- This is the standing axle of a driven, steered wheel; a planetary reducer lies inside it.
- All positions run along the axle from the wheel's middle, inboard positive.
- Bearings 80 × 100 × 10 mm at −14 to −4 and at 8 to 18; the hub turns on them at 215 rpm.
- Shaft seal 85 × 100 × 9 mm, turning with the hub, at 19 to 28.
- Reducer and its output disc: 64 mm across, out to −21.7. A turning cap faces the end at −23.
- Fork cheek: 38 to 50.7, bore 86 mm, six M6 clearance holes on 101 mm. The motor behind it is tapped to match. The reducer's flange fills the bore from 40.7 on.
- The hub's mouth, 122 mm wide, ends at 32.
- Loads at the tyre (radius 80 mm): up to 3,800 N down, 1,000 N along, 1,000 N sideways.
- Dusty floor; 240 a year.

The reducer and the bearings leave a ring between 64 and 80 mm, so the spindle is a tube with a 66 mm bore and a 7 mm wall. That is ample. At the root of the flange the bending is 3,800 × 31 + 1,000 × 80 = 198 N m, and the 85/66 mm section sees about 5 MPa.

The seats are ground to 79.98 mm. The load stands still on the inner rings, so they may slide on. An 85 mm land stops the inboard ring and carries the seal's lip. A circlip groove at −14 holds the outboard one.

The 119 mm flange is 7 mm thick, with six countersunk holes whose screws reach through the cheek into the motor. The pilot goes only 2 mm into the cheek's bore and ends 0.7 mm short of the reducer, so the screws always clamp the cheek.

It is turned from 42CrMo4 tube, which wears less under the seal than structural steel. That alone isn't enough: tempered tube has about 30 HRC, and dust under the lip would groove it, where 55 HRC is wanted. So the 85 mm land is induction-hardened to at least 55 HRC after rough turning, which leaves the finishing cuts to take out any warp, and then plunge-ground, which leaves no spiral marks to pump dust or grease past the lip. Seats and flange face are cut in one chucking.

The part in OpenSCAD (millimetres):

```openscad
// Spindle.

$fn = 180;

CLEAR = 6.6;  // M6, ISO 273 medium
SUNK = 2.24;  // head of an ISO 10642 screw over its thread
SLIP = 0.05;
SLIDE = 0.02;
HUB_BEARING = [80, 100, 10];
HUB_BEARING_U = [-14, 8];
SEAL_D = 85;  // this land is induction-hardened to at least 55 HRC, then plunge-ground
SPINDLE_BORE = 66;
SPINDLE_END = -22;
SPINDLE_FLANGE = 119;
SPINDLE_T = 7;
SPINDLE_PILOT = 2;  // the pilot ends short of the reducer's flange, in a thin cheek too
FORK_U = 38;
FORK_BORE = 86;
MOTOR_PCD = 101;

edge = 0.5;  // lead-in on the outer corners
eps = 0.01;

bore = HUB_BEARING[0];
wide = HUB_BEARING[2];

module polar(d, count) {
    for (k = [0 : count - 1])
        rotate([0, 0, k * 360 / count]) translate([d / 2, 0, 0]) children();
}

// Half section of the turned piece.
module section() {
    inner = SPINDLE_BORE / 2;
    seat = (bore - SLIDE) / 2;
    seal = SEAL_D / 2;
    flange = SPINDLE_FLANGE / 2;
    pilot = (FORK_BORE - SLIP) / 2;
    shoulder = HUB_BEARING_U[1] + wide;
    back = FORK_U - SPINDLE_T;
    top = FORK_U + SPINDLE_PILOT;

    polygon([
        [inner + edge, SPINDLE_END],
        [seat - edge, SPINDLE_END], [seat, SPINDLE_END + edge],
        [seat, shoulder],
        [seal - edge, shoulder], [seal, shoulder + edge],
        [seal, back],
        [flange - edge, back], [flange, back + edge],
        [flange, FORK_U - edge], [flange - edge, FORK_U],
        [pilot, FORK_U],
        [pilot, top - edge], [pilot - edge, top],
        [inner + edge, top], [inner, top - edge],
        [inner, SPINDLE_END + edge]
    ]);
}

// Plain ring or groove.
module band(inner, outer, low, high) {
    rotate_extrude()
        translate([inner / 2, low]) square([(outer - inner) / 2, high - low]);
}

// Hole up from z = 0, with a 90 degree countersink at its mouth.
module countersunk_hole(d, head, depth) {
    translate([0, 0, -eps]) {
        cylinder(d = d, h = depth + 2 * eps);
        cylinder(r1 = head / 2 + eps, r2 = d / 2 - eps, h = (head - d) / 2 + 2 * eps);
    }
}

difference() {
    rotate_extrude() section();
    band(76.5, bore + 1, HUB_BEARING_U[0] - 2.65, HUB_BEARING_U[0]);  // DIN 471
    translate([0, 0, FORK_U - SPINDLE_T])
        polar(MOTOR_PCD, 6) countersunk_hole(CLEAR, 6 * SUNK, SPINDLE_T);
}
```
